Connects a ratchet wheel to the vertical spindle of an indexing table. The wheel must come off from below and be adjustable by a degree or two when the table is timed.

Heights from the wheel's lower face:
- Wheel: 3 thick, 22 bore, three 5.5 holes at radius 17, for M4 screws with 5 mm of thread past the wheel.
- Spindle: 9.96, with a flat 4.2 from its axis, 6 long, centred at −4. A retaining clip's upper face is at −8.
- Above: a fixed bearing housing, 20 across, whose bush reaches down to +5.0; shimming moves this by 0.2 either way.
- Torque: 0.28 N m per step, 1.3 N m if the table is held.
- Upward push from the clip: about 110 N if someone shoves the table.
- Quantity: 60 a year.

The wheel has to hang under a flange, so the hub is a turned piece of aluminium 6061-T6 with a 44 mm flange, 6 mm thick, above a 21.96 mm boss that centres the wheel. Three M4 threads through the flange take the screws from below; the wheel's wide holes let it turn on the boss for timing before they are tightened.

The boss runs down to the clip at −8 mm. An M4 set screw enters it at −4 mm and bears on the spindle's flat. With a 2.5 mm tip, 1.3 N m presses one edge with about 1,300/1.25 = 1,040 N, and only if the table is held.

The bearing housing would meet the flange, so a 22 mm cup is turned into the top, down to 4.5 mm. That leaves 1 mm round the housing and 0.3 mm under it at the worst shim. There is still 12 mm of 10 mm bore on the spindle, below a 0.5 mm lead-in chamfer.

CAD program (CadQuery, mm):

```python
"""Ratchet hub."""

import cadquery as cq

SLIP = 0.04  # off the shaft, for running and locating fits
LEAD = 0.5  # lead-in chamfer
SPINDLE_D = 10
RATCHET_T = 3
HUB_D, HUB_T, HUB_BOSS_D, HUB_BOSS_H, HUB_SCREW_R = 44, 6, 22, 8, 17  # the ratchet hangs under the flange and is set from below
HUB_CUP_D, HUB_CUP_Z = 22, 4.5  # clears the bearing housing with any shim

FIT = 2 * LEAD
HUB_TOP = RATCHET_T + HUB_T
HUB_OUT = [(HUB_BOSS_D - SLIP - FIT, -HUB_BOSS_H), (HUB_BOSS_D - SLIP, LEAD - HUB_BOSS_H), (HUB_BOSS_D - SLIP, RATCHET_T),
           (HUB_D, RATCHET_T), (HUB_D, HUB_TOP - LEAD), (HUB_D - FIT, HUB_TOP)]
HUB_IN = [(SPINDLE_D, -HUB_BOSS_H), (SPINDLE_D, HUB_CUP_Z - LEAD), (SPINDLE_D + FIT, HUB_CUP_Z), (HUB_CUP_D, HUB_CUP_Z), (HUB_CUP_D, HUB_TOP)]
HUB_TAP_DEPTH = 8

hub = (
    cq.Workplane("XZ")
    .polyline([(d / 2, z) for d, z in [*HUB_OUT, *reversed(HUB_IN)]])
    .close()
    .revolve(360, (0, 0, 0), (0, 1, 0))
)
screws = (
    cq.Workplane("XY", origin=(0, 0, HUB_TOP))
    .polarArray(HUB_SCREW_R, 60, 360, 3)
    .circle(4 / 2)  # M4
    .extrude(-HUB_T)
)
set_screw = (
    cq.Workplane("YZ", origin=(HUB_BOSS_D / 2, 0, -HUB_BOSS_H / 2))
    .circle(4 / 2)  # M4 set screw
    .extrude(-HUB_TAP_DEPTH)
)

result = hub.cut(screws).cut(set_screw)
```
